Five push buttons on a switch panel's door work small switches on a circuit board and must keep dust and splashing water (IP54) from getting in round them. The switches stand 5 mm high in a row at 32 mm pitch; a bezel 2.5 mm thick, with a 16.8 mm hole over each, has its inner face 15.5 mm in front of the board, and both are screwed together with this part between them. Screw bosses leave 19 mm free below the row's centreline and 27 mm above it, the panel stands in plant rooms at up to 40 °C, and 500 sets of buttons are needed a year.

One silicone moulding serves as five keys, their return springs and their seals, where separate buttons would each need a spring and a ring.

A mat 156 x 28 mm and 1.5 mm thick lies on the board and holds the keys at their pitch. Round each switch rises a collar 24 mm across. It stands 15.8 mm off the board in a space of 15.5 mm, so screwing the board down presses it 0.3 mm against the bezel, and water that enters a key hole stops there.

The key, 16 mm across, has 0.4 mm round it at the bezel's face and stands nearly 2 mm proud for the finger. It hangs in the collar by a skin only 0.7 mm thick, which gives way under a finger and brings the key back. A 6 mm stem ends 5.8 mm off the board as moulded, 0.8 mm above the switch. The squeeze on the collar carries the key down by 0.3 mm, which leaves 0.5 mm above the switch as fitted. With only 0.3 mm as moulded, the fitted stem would touch the switch, and a small error in height would hold it pressed. The pad is pressed and cured in a plain two-plate mould.

The model, in build123d:

```python
"""Keypad. A silicone mat on the board. Each key hangs by a skin in a collar that seals on the bezel, and its stem presses a switch.
z = 0 is the board's face, the keys point toward -z, and the row's centreline lies at y = -42."""

from build123d import *

DOOR_Y = -20
BEZEL_DEPTH = 14
BEZEL_WALL = 2.5
BOARD_Y = -16
KEYS, KEY_D, KEY_COLLAR, TACT_H = [(x, -42) for x in (-64, -32, 0, 32, 64)], 16, 24, 5
X, Y, Z = Vector(1, 0, 0), Vector(0, 1, 0), Vector(0, 0, 1)


def rects(w, h, places=((0, 0),), r=0):
    with BuildSketch() as sketch:
        with Locations(*places):
            RectangleRounded(w, h, r) if r else Rectangle(w, h)
    return sketch.sketch


def circles(d, places=((0, 0),)):
    with BuildSketch() as sketch:
        with Locations(*places):
            Circle(d / 2)
    return sketch.sketch


def pad(sketch, axis, start, end, draft=0, mode=Mode.ADD):
    """Extrudes a sketch along X (drawn in y, z), Y (x, z) or Z (x, y); with draft it narrows toward the end."""
    plane = Plane.YZ.offset(start) if axis is X else Plane.XZ.offset(-start) if axis is Y else Plane.XY.offset(start)
    way = axis * (end - start)
    solids = [Solid.extrude(plane * face, way) for face in sketch.faces()]
    if draft:
        solids = [solid.draft(solid.faces() - solid.faces().filter_by(plane), Plane(plane.origin, z_dir=way), draft) for solid in solids]
    add(solids, mode=mode)


def pocket(sketch, axis, start, end, draft=0):
    pad(sketch, axis, start, end, draft, Mode.SUBTRACT)


BOARD_SEAT = BOARD_Y - DOOR_Y
BEZEL_FLOOR = BEZEL_WALL - BEZEL_DEPTH

top, skin = BEZEL_FLOOR - BOARD_SEAT, 0.7
with BuildPart() as part:
    pad(rects(156, 28, [KEYS[2]], 4), Z, 0, -1.5, 1)
    pad(circles(KEY_COLLAR, KEYS), Z, -1.5, top - 0.3, 1)
    pad(circles(KEY_D, KEYS), Z, top, top - 4.5, 1)
    pocket(circles(KEY_COLLAR - 3, KEYS), Z, 0, top - 0.3 + skin, 1)
    pocket(circles(KEY_D - 4, KEYS), Z, top + skin, top - 2, 1)
    pad(circles(6, KEYS), Z, top - 2, -TACT_H - 0.8, 2)  # the squeeze on the collar takes 0.3 of the 0.8

result = part.part
```
